Main housing of a flameproof servo motor, 400 a year. Datum: shaft axis (x across, y up) and mounting face (z rearward), mm.

- Front flange: spigot 49.9, seated at z 9.5; nose 16.99 to z 14.6; six M3 screws from inside and a 3 mm pin on a 25 circle.
- Floating bearing 32 × 9 from z 17, with 1.9 of spring and shim before it.
- Stator 53.07 across, z 30 to 69, up to 130 °C; its leads rise to a wiring chamber at z 83.
- Rear shield: spigot 53.49 from z 81.2; M3 screws at (±23.5, ±23.5).
- Chamber cover: round-ended spigot 35.9 × 17.9 at y 45, z 90 to 106; M3 screws at (±16, 57.5), (±17, 33).
- Two M16 × 1.5 cable glands at (±13.5, 47), screwed in rearward at z 50.
- Mounting screw heads, 7 across, on a 70 circle at 45°, behind the flange.
- Earth screws: M4 in the chamber at (-13.5, 45), its terminal seated at z 84; M3 outside, on the -x side at y 36, z 96.5.
- Two lead connectors, taped to a flat in the chamber at x 19.5.
- Nameplate 66 × 36 on the -x side, its middle at y 0, z 56.5, with four 1.5 mm drive rivets.
- 15 bar explosion inside, tested at 22.5.
- Flame paths of flange, shield and cover 12.5 long or more; at least 3 of metal round every blind hole that opens to the outside.

At 400 a year a die isn't paid for, and milling from solid can't easily open a wiring chamber behind a narrower mouth. So the frame is one sand casting in A356, round one core, with no joint between barrel and wiring box. The mould parts through the shaft axis, with 1° of draft each way, at least 2 mm of stock on the machined outer faces at the parting and 1.5 mm in the bores. On the rear face the stock thins upward to nothing at y 36, above which the face stays as cast.

The section is a cross with a 61 mm barrel between its arms. The mounting screws' heads come to 31.5 mm from the axis and clear the barrel by 1 mm. The thinnest pressure wall, 3.25 mm beside the 53.5 bore, sees 2.25 × 26.75 / 3.25 = 19 MPa in the pressure test.

The stator bore is 53.0, so the core is held by 0.07 mm of shrink at 20 °C and rests on a shoulder at z 30. At 130 °C the aluminium has outgrown the steel by 53 × 0.0000095 × 110 = 0.055 mm and only 0.015 mm is left, so each frame is bored to suit its measured core. The front wall carries the bearing pocket, with a groove for an O-ring that stops the outer ring creeping. Shield and cover lie sunk in the rear face. None of their screw holes opens into the motor.

The model, in CadQuery:

```python
"""Frame. Pressure-tested at 22.5 bar, one and a half times the explosion's, before the stator goes in."""

import math
import cadquery as cq

SQUARE = 60
FLANGE_T = 6
LEAD_IN = 0.5
LENGTH = 112
SEAM = 0.1  # the flange seats on the frame's front wall, not on its rim
FRAME_FRONT = FLANGE_T + SEAM
ARM, RELIEF_R = 20, 30.5  # half width of the flats between the corner reliefs, and the radius of the reliefs' floor
LUG_L, LUG_CORNER = 8, 5
BOX_FRONT, BOX_HALF, BOX_TOP = 47.5, 27, 63  # terminal housing as cast, at its foot
BOX_EAVE, BOX_ROOF = 52.5, 17.5
GLAND_FACE, GLAND_FACE_FOOT = 50, 33
GLAND_X, GLAND_Y = 13.5, 47
DRAFT = 1
BACK_LEAN, BACK_KNEE = 6, 36  # the housing's back leans forward from this height
STOCK = 2  # on the machined faces of the casting, at the parting
CAST_ROUND, CAST_FILLET, RELIEF_FILLET, LUG_FILLET = 1, 2, 2.5, 1.5
FRONT_BORE, END_BORE = 50, 53.5  # take the spigots of flange and rear shield
WEB_FRONT, WEB_REAR, WEB_BORE = 9.5, 24.5, 17  # the front wall, with the floating bearing's pocket
COIL_BORE, STATOR_BORE, STATOR_BORE_END, STATOR_LEAD_IN = 50.5, 53, 79, 0.2
CORE_STOCK = 1.5
CHAMBER_W, CHAMBER_H, CHAMBER_Y = 45, 21, 46.5  # terminal chamber
CHAMBER_FRONT, CHAMBER_REAR = 60, 89
MOUTH_W, MOUTH_H, MOUTH_Y = 36, 18, 45
WINDOW_W, WINDOW_FRONT, WINDOW_REAR = 19, 74, 90  # leads pass here
LEDGE_X, LEDGE_FRONT, LEDGE_FACE = -WINDOW_W / 2, 72, 84  # carries the inner earth screw
PAD_X, PAD_FRONT = 19.5, 68  # a flat for the connectors, on the side away from the power leads
COVER_T = 3.5
RIM = 1.5
RECESS_R = 3.2
RECESS_FLOOR, COVER_FLOOR = LENGTH - COVER_T, LENGTH - 6
PITCH = {3: 0.5, 4: 0.7}
CLEARANCE = {3: 3.4}
DRILL_POINT = 140
FLANGE_SCREW_R, FLANGE_SCREW_COUNT = 12.5, 6  # with the rotor out, a driver reaches them through the stator's bore
COUNTERBORE, FLANGE_SCREW_SEAT = 6, 12
DOWEL_HOLE = 3.1
SHIELD_SCREW_AT = 23.5
COVER_SCREWS = [(side * x, y) for x, y in ((16, 57.5), (17, 33)) for side in (-1, 1)]
EARTH_Y, EARTH_Z, EARTH_FACE, EARTH_SPOT = 36, 96.5, 26, 7
INNER_EARTH = (-13.5, MOUTH_Y)
REAR_TAP = (3, 6, 7.5)
EARTH_TAP = (3, 5.4, 6.2)
INNER_EARTH_TAP = (4, 8.5, 9.7)
GLAND_M = 16  # M16 x 1.5 cable entries
PLATE_L = 66
PLATE_H = 36
PLATE_MIDDLE = 56.5
PLATE_EDGE = 1.5
RIVET_D = 1.5
RIVET_HOLE_DEPTH = 4
GROOVE_W = 2
CREEP_GROOVE, CREEP_DEPTH = 20, 1.3  # an O-ring keeps the floating bearing from creeping in its pocket
FRONT_BEARING = (15, 32, 9, 20.4, 21)  # 6002: bore, outside, width and the edges of its rings
FRONT_BEARING_AT = 17
POCKET_PLAY = 0.01
WAVE_HIGH = 1.6
SHIM_T = 0.3
POCKET_FLOOR = FRONT_BEARING_AT - WAVE_HIGH - SHIM_T
STACK_FRONT = 30
SLOPE = math.tan(math.radians(DRAFT))


def turned(point, angle):
    """A point of the cross section, turned about the shaft."""
    c, s = math.cos(math.radians(angle)), math.sin(math.radians(angle))
    return point[0] * c - point[1] * s, point[0] * s + point[1] * c


def circle_of(radius, count, first=0):
    """Points on a circle about the shaft; angles count from the top."""
    return [turned((0, radius), first + k * 360 / count) for k in range(count)]


FLANGE_SCREWS = circle_of(FLANGE_SCREW_R, FLANGE_SCREW_COUNT, 180 / FLANGE_SCREW_COUNT)
DOWEL_AT = (0, FLANGE_SCREW_R)
SHIELD_SCREWS = [turned((SHIELD_SCREW_AT, SHIELD_SCREW_AT), 90 * k) for k in range(4)]
GLANDS = [(-GLAND_X, GLAND_Y), (GLAND_X, GLAND_Y)]
PLATE_HOLES = [(i * (PLATE_L / 2 - PLATE_EDGE), j * (PLATE_H / 2 - PLATE_EDGE)) for i, j in ((-1, -1), (1, -1), (1, 1), (-1, 1))]


def cut_square(half, corner):
    """A square with its corners cut at 45 degrees."""
    return [turned(p, 90 * k) for k in range(4) for p in ((half, half - corner), (half - corner, half))]


def both_sides(right):
    """An outline from the corners of its right side, going up."""
    return right + [(-x, y) for x, y in reversed(right)]


def all_quarters(quarter):
    """An outline from the corners of one quarter, going up from the parting."""
    upper = both_sides(quarter)
    return upper + [(-x, -y) for x, y in upper[1:-1]]


def shield_outline(inset=0):
    """The rear shield's recess, or its flange."""
    inset += RIM
    return cut_square(SQUARE / 2 - inset, LUG_CORNER - inset * (2 - math.sqrt(2)))


def cover_outline(inset=0):
    """The terminal cover's recess, or its flange."""
    foot, inset = SQUARE / 2 + inset, inset + RIM
    half = BOX_HALF - SLOPE * (BOX_EAVE - ARM) - inset
    return both_sides([(half, foot), (half, BOX_EAVE - 0.36 * inset), (BOX_ROOF - 0.47 * inset, BOX_TOP - inset)])


def chamfered(corners):
    """Corners (diameter, z) of a turned outline; a third number is that corner's chamfer."""
    points = []
    for k, (d, z, *size) in enumerate(corners):
        if not size:
            points.append((d, z))
            continue
        for other in (corners[k - 1], corners[(k + 1) % len(corners)]):
            share = size[0] / math.hypot((other[0] - d) / 2, other[1] - z)
            points.append((d + (other[0] - d) * share, z + (other[1] - z) * share))
    return points


def turned_body(*corners):
    """A body turned about the shaft, from the corners of its half section."""
    section = cq.Workplane("XZ").polyline([(d / 2, z) for d, z in chamfered(corners)]).close()
    return section.revolve(360, (0, 0, 0), (0, 1, 0))


def groove(d, root, front, width):
    """The corners of a groove in a diameter, going rearward."""
    return [(d, front), (root, front), (root, front + width), (d, front + width)]


def point_length(d):
    return d / 2 / math.tan(math.radians(DRILL_POINT / 2))


def drilled_hole(d, depth):
    """A blind hole down from z = 0, with the drill's point."""
    return turned_body((0, 0), (d, 0), (d, -depth), (0, -depth - point_length(d)))


def tapped_hole(size, thread, depth):
    """A blind tapped hole down from z = 0."""
    d = size - PITCH[size]
    return turned_body((0, 0), (size, 0), (size, -thread), (d, -thread), (d, -depth), (0, -depth - point_length(d)))


def behind(y, z, slope):
    """All that lies rearward of a plane through (y, z), which runs rearward by the slope as it rises."""
    reach = 2 * BOX_TOP
    return (
        cq.Workplane("YZ")
        .polyline([(-reach, z - slope * (reach + y)), (reach, z + slope * (reach - y)), (reach, 2 * LENGTH), (-reach, 2 * LENGTH)])
        .close()
        .extrude(SQUARE, both=True)
    )


POCKET, CREEP_ROOT = FRONT_BEARING[1] + POCKET_PLAY, FRONT_BEARING[1] + 2 * CREEP_DEPTH


def frame_casting():
    """The outside as cast: parted through the shaft, drawn upward and downward."""
    half, wide, rear = SQUARE / 2, SQUARE / 2 + STOCK, LENGTH + STOCK + 1
    front = FRAME_FRONT - STOCK
    barrel = (
        cq.Workplane("XY", origin=(0, 0, front))
        .circle(RELIEF_R)
        .extrude(rear - front)
        .intersect(cq.Workplane("XY").box(half + ARM, half + ARM, 4 * LENGTH))
    )
    casting = (
        cq.Workplane("XY", origin=(0, 0, front))
        .polyline(all_quarters([(wide, 0), (wide - SLOPE * ARM, ARM), (ARM + SLOPE * (half - ARM), ARM), (ARM, half)]))
        .close()
        .extrude(rear - front)
        .union(barrel)
    )
    casting = (
        casting.edges("|Z")
        .filter(lambda e: abs(math.hypot(e.Center().x, e.Center().y) - RELIEF_R) < 0.01)
        .fillet(RELIEF_FILLET)
    )
    casting = casting.edges("|Z").filter(lambda e: abs(e.Center().y) > half - 0.01).fillet(CAST_ROUND)

    eave = 2 * half - LUG_CORNER - wide + SLOPE * half
    lugs = (
        cq.Workplane("XY", origin=(0, 0, LENGTH - LUG_L - 1))
        .polyline(all_quarters([(wide, 0), (wide - SLOPE * eave, eave), (half - LUG_CORNER, half)]))
        .close()
        .extrude(rear - LENGTH + LUG_L + 1)
        .intersect(behind(half, LENGTH - LUG_L, SLOPE))
        .intersect(behind(-half, LENGTH - LUG_L, -SLOPE))
    )
    casting = casting.union(lugs)

    box = (
        cq.Workplane("XY", origin=(0, 0, BOX_FRONT - 1))
        .polyline(both_sides([(BOX_HALF, ARM), (BOX_HALF - SLOPE * (BOX_EAVE - ARM), BOX_EAVE), (BOX_ROOF, BOX_TOP)]))
        .close()
        .extrude(rear - BOX_FRONT + 1)
        .edges("|Z")
        .filter(lambda e: e.Center().y > ARM + 1)
        .fillet(CAST_ROUND)
        .intersect(behind(ARM, BOX_FRONT, SLOPE))
    )
    casting = casting.union(box).cut(behind(BACK_KNEE, LENGTH, -math.tan(math.radians(BACK_LEAN))))

    casting = (
        casting.edges()
        .filter(lambda e: abs(e.Center().y - ARM) < 0.01 and abs(abs(e.Center().x) - BOX_HALF) < 0.01)
        .fillet(CAST_FILLET)
    )
    casting = casting.edges("|X").edges(cq.selectors.NearestToPointSelector((0, half, BOX_FRONT))).fillet(CAST_FILLET)
    steps = casting.faces().filter(lambda f: abs(f.Center().z - LENGTH + LUG_L) < 1 and f.normalAt().z < -0.9)
    return steps.edges().filter(lambda e: abs(e.Center().x) + abs(e.Center().y) < half + ARM).fillet(LUG_FILLET)


def frame_core():
    """The cored hollows: motor bore, terminal chamber and the window between them."""
    front, rear, stock = FRAME_FRONT - 2 * STOCK, LENGTH + 2 * STOCK, 2 * CORE_STOCK
    core = (
        cq.Workplane("XY", origin=(0, CHAMBER_Y, CHAMBER_FRONT))
        .slot2D(CHAMBER_W, CHAMBER_H)
        .extrude(CHAMBER_REAR - CHAMBER_FRONT)
        .faces("<Z")
        .edges()
        .fillet(CAST_FILLET)
    )
    mouth = (
        cq.Workplane("XY", origin=(0, MOUTH_Y, CHAMBER_REAR))
        .slot2D(MOUTH_W - stock, MOUTH_H - stock)
        .extrude(rear - CHAMBER_REAR)
    )
    core = core.union(mouth)
    for x, start, side in ((LEDGE_X, LEDGE_FRONT, -1), (PAD_X, PAD_FRONT, 1)):
        core = core.cut(
            cq.Workplane("XY", origin=(x + side * CHAMBER_W / 2, CHAMBER_Y, start))
            .box(CHAMBER_W, 2 * CHAMBER_H, CHAMBER_REAR - start, centered=(True, True, False))
        )
    window = (
        cq.Workplane("XZ", origin=(0, 0, (WINDOW_FRONT + WINDOW_REAR) / 2))
        .rect(WINDOW_W, WINDOW_REAR - WINDOW_FRONT)
        .extrude(-MOUTH_Y)
        .edges("|Y")
        .fillet(CAST_FILLET)
    )
    bore = turned_body(
        (0, front), (FRONT_BORE - stock, front), (FRONT_BORE - stock, WEB_FRONT - CORE_STOCK, 1), (WEB_BORE - stock, WEB_FRONT - CORE_STOCK),
        (WEB_BORE - stock, POCKET_FLOOR + CORE_STOCK), (POCKET - stock, POCKET_FLOOR + CORE_STOCK, 1), (POCKET - stock, WEB_REAR + CORE_STOCK),
        (COIL_BORE - stock, WEB_REAR + CORE_STOCK, 1), (COIL_BORE - stock, STACK_FRONT),
        (STATOR_BORE - stock, STACK_FRONT + 4 * CORE_STOCK), (STATOR_BORE - stock, rear), (0, rear))
    return core.union(window).union(bore)


frame = frame_casting().cut(frame_core())
# both sides and both ends are milled
frame = frame.intersect(
    cq.Workplane("XY", origin=(0, 0, FRAME_FRONT))
    .box(SQUARE, 3 * BOX_TOP, LENGTH - FRAME_FRONT, centered=(True, True, False))
)
frame = frame.cut(
    cq.Workplane("XY", origin=(0, GLAND_FACE_FOOT, GLAND_FACE - 2 * STOCK))
    .box(SQUARE, BOX_TOP, 2 * STOCK, centered=(True, False, False))
)

frame = frame.cut(turned_body(
    (0, FRAME_FRONT), (FRONT_BORE + 2 * LEAD_IN, FRAME_FRONT), (FRONT_BORE, FRAME_FRONT + LEAD_IN), (FRONT_BORE, WEB_FRONT),
    (WEB_BORE, WEB_FRONT, LEAD_IN), (WEB_BORE, POCKET_FLOOR), (POCKET, POCKET_FLOOR), *groove(POCKET, CREEP_ROOT, CREEP_GROOVE, GROOVE_W),
    (POCKET, WEB_REAR, LEAD_IN), (COIL_BORE, WEB_REAR), (COIL_BORE, STACK_FRONT), (STATOR_BORE, STACK_FRONT),
    (STATOR_BORE, STATOR_BORE_END, STATOR_LEAD_IN), (END_BORE, STATOR_BORE_END), (END_BORE, RECESS_FLOOR - LEAD_IN),
    (END_BORE + 2 * LEAD_IN, RECESS_FLOOR), (0, RECESS_FLOOR)))

for outline, floor in ((shield_outline(), RECESS_FLOOR), (cover_outline(), COVER_FLOOR)):
    recess = (
        cq.Workplane("XY", origin=(0, 0, floor))
        .polyline(outline)
        .close()
        .extrude(LENGTH - floor)
        .edges("|Z")
        .fillet(RECESS_R)
    )
    frame = frame.cut(recess)
frame = frame.cut(
    cq.Workplane("XY", origin=(0, MOUTH_Y, LEDGE_FACE))
    .slot2D(MOUTH_W, MOUTH_H)
    .extrude(COVER_FLOOR - LEDGE_FACE)
)
cover_seat = frame.faces("|Z").filter(lambda f: abs(f.Center().z - COVER_FLOOR) < 0.01).faces(">Y").val()
frame = frame.newObject(cover_seat.innerWires()[0].Edges()).chamfer(LEAD_IN)

rear_tap = tapped_hole(*REAR_TAP)
for x, y in SHIELD_SCREWS:
    frame = frame.cut(rear_tap.translate((x, y, RECESS_FLOOR)))
for x, y in COVER_SCREWS:
    frame = frame.cut(rear_tap.translate((x, y, COVER_FLOOR)))
frame = frame.cut(tapped_hole(*INNER_EARTH_TAP).translate((*INNER_EARTH, LEDGE_FACE)))
frame = frame.cut(
    cq.Workplane("XY", origin=(0, 0, WEB_FRONT))
    .pushPoints(FLANGE_SCREWS)
    .circle(CLEARANCE[3] / 2)
    .pushPoints([DOWEL_AT])
    .circle(DOWEL_HOLE / 2)
    .extrude(POCKET_FLOOR - WEB_FRONT)
)
frame = frame.cut(
    cq.Workplane("XY", origin=(0, 0, FLANGE_SCREW_SEAT))
    .pushPoints(FLANGE_SCREWS)
    .circle(COUNTERBORE / 2)
    .extrude(POCKET_FLOOR - FLANGE_SCREW_SEAT)
)
frame = frame.cut(  # M16 x 1.5 cable entries
    cq.Workplane("XY", origin=(0, 0, GLAND_FACE))
    .pushPoints(GLANDS)
    .circle(GLAND_M / 2)
    .extrude(CHAMBER_FRONT - GLAND_FACE + CAST_FILLET)
)

rivet_hole = drilled_hole(RIVET_D, RIVET_HOLE_DEPTH).rotate((0, 0, 0), (0, 1, 0), -90)
for z, y in PLATE_HOLES:
    frame = frame.cut(rivet_hole.translate((-SQUARE / 2, y, PLATE_MIDDLE + z)))
frame = frame.cut(
    cq.Workplane("YZ", origin=(-EARTH_FACE, EARTH_Y, EARTH_Z))
    .circle(EARTH_SPOT / 2)
    .extrude(-STOCK)
)
frame = frame.cut(
    tapped_hole(*EARTH_TAP)
    .rotate((0, 0, 0), (0, 1, 0), -90)
    .translate((-EARTH_FACE, EARTH_Y, EARTH_Z))
)

result = frame
```
